A vacuum motor draws air out of a dust-bag chamber through a grille. If a bag bursts or is left out, dirt must not reach the motor, and we need a last barrier on the chamber side.

Take the grille's centre as datum. It has seven slots, 50 mm wide and 4 high, at 7 mm pitch. A moulded frame stands round it, 59.4 × 55.4 mm inside and 4 mm high. The bag drawer's back is 8 mm from the grille wall, and is cut away in front of the whole frame, at least 68 mm wide. Suction holds the piece against the grille; nothing holds it when the motor is off. The owner should be able to pull it out by hand and wash it. Quantity: 200,000 a year.

Air must pass with little loss while loose dirt stays behind, and the piece must hold itself in a plain frame. Open-cell foam does both. A steel-rule die cuts it from sheet, so the shape is a flat rectangle with 2 mm corners.

I make it 61 × 57 mm, 1.6 over the frame each way, to grip by its own spring. Die-cut foam varies by about 1 mm: at 60 × 56 mm, only 0.6 over, a small piece would come out 0.4 short of the frame and fall out. At 61 × 57 mm even the smallest piece is 0.6 over. In the frame it overlaps the slots by 4.7 mm on every side, and air can't slip round the edge. At 5 mm thick it stands 1 mm proud of the frame, enough for fingertips, and keeps 3 mm clear of the drawer, whose opening lets the air onto its whole face.

The model, in CadQuery:

```python
"""Motor filter. Open-cell foam, which keeps spilled dirt out of the motor."""

import cadquery as cq

MOTOR_FILTER = (61, 57, 5)  # 1.6 over its frame each way, as die-cut foam varies by about 1

foam = (
    cq.Workplane("XY")
    .box(*MOTOR_FILTER, centered=(True, True, False))
    .edges("|Z")
    .fillet(2)
)

result = foam
```
